This part cools a 3.5 W pluggable module through a window in the roof of its cage. It has to follow the module's height and let the module slide in underneath.

Heights are from the roof's top face, lengths from the window's centre.
- Window: 14 wide, 30.2 long, in 0.25 mm sheet.
- Module top: 0.55 below the datum at its lowest and 0.25 at its highest. It enters from the front, and contact must be pressed at every height.
- With the port empty, the part rests on the roof.
- Two spring bars, 2.1 wide, cross it 8 mm either side of the centre. They press at mid-width on faces 0.65 high, with 13 to 18 N together when a module is in, and must hold the part lengthwise against the module's drag.
- At 9.35 either side of the centre, the bars form an upper stop at 1.46.
- Room: 19.3 wide, from 26 behind to 23.3 ahead, where the leg of an EMI spring lies on the roof, 5 high at rest.
- Air: 2 m/s, mainly front to back, but swirling.
- Mass: 6 g at most. Yearly: 300,000.

Copper in this volume, 1.86 cm³, would weigh 16.5 g, so I take aluminium 6063 at 5 g. It is extruded with its fins, sawn, cross-cut and nickel plated.

The boss is 13.7 x 29.9 and hangs 1.0 below the roof's top face. The lowest module therefore still lifts it by 0.45, and the highest by 0.75. The stop allows 0.81. Both ends of the boss have 30 degree ramps, so the module's nose can raise it. The boss is milled last, for a smooth contact face.

Swirling air favours pins over straight fins. Six columns and twelve rows give 72 pins, 1.2 x 1.25, rising to 4. The rows are 2 apart, one pass of a stock cutter.

The rows stand in three groups, which leaves two lanes for the bars. Each lane has a groove 2.5 wide down to 0.65. Once the boss lifts, its ramps leave the window loose lengthwise, and the grooves then hold the sink to 0.2 either way of the bars.

CAD program (CadQuery, mm):

```python
"""Heat sink."""

from math import radians, tan
import cadquery as cq

T = 0.25
SINK_W = 18.7
SINK_L = 45.7
BASE_H = 1.45
LEDGE_H = 2
SINK_H = 4
ROW_T, ROW_PITCH, GROUP_PITCH = 1.25, 3.25, 16
ROWS = [group * GROUP_PITCH + (n - 1.5) * ROW_PITCH for group in (-1, 0, 1) for n in range(4)]
FIN_T, FIN_PITCH, FINS = 1.2, 3, 6  # count of columns
BOSS_W = 13.7
BOSS_L = 29.9
BOSS_H = 1
RAMP = 30
GROOVE_W, GROOVE_H = 2.5, 0.65  # grooves for the clip
BARS = (-GROUP_PITCH / 2, GROUP_PITCH / 2)

run = (BOSS_H - T) / tan(radians(RAMP))
fin_span = (FINS - 1) * FIN_PITCH
columns = [n * FIN_PITCH - fin_span / 2 for n in range(FINS)]
ledge_w = (SINK_W - fin_span) / 2
ledge_x = (SINK_W + fin_span) / 4

# base, from the face that lies on the roof
base = cq.Workplane("ZX").rect(SINK_L, SINK_W).extrude(BASE_H)

# ramped boss
boss = (
    cq.Workplane("YZ")
    .polyline([
        (0, BOSS_L / 2), (-T, BOSS_L / 2), (-BOSS_H, BOSS_L / 2 - run),
        (-BOSS_H, run - BOSS_L / 2), (-T, -BOSS_L / 2), (0, -BOSS_L / 2),
    ])
    .close()
    .extrude(BOSS_W / 2, both=True)
)

# rows of pins, with a low ledge at each end of a row
pins = (
    cq.Workplane("ZX", origin=(0, BASE_H, 0))
    .pushPoints([(z, x) for z in ROWS for x in columns])
    .rect(ROW_T, FIN_T)
    .extrude(SINK_H - BASE_H)
)
ledges = (
    cq.Workplane("ZX", origin=(0, BASE_H, 0))
    .pushPoints([(z, x) for z in ROWS for x in (-ledge_x, ledge_x)])
    .rect(ROW_T, ledge_w)
    .extrude(LEDGE_H - BASE_H)
)

# grooves for the clip's bars
grooves = (
    cq.Workplane("ZX", origin=(0, GROOVE_H, 0))
    .pushPoints([(z, 0) for z in BARS])
    .rect(GROOVE_W, SINK_W + 2)
    .extrude(BASE_H - GROOVE_H + 1)
)

result = base.cut(grooves).union(boss).union(pins).union(ledges)
```
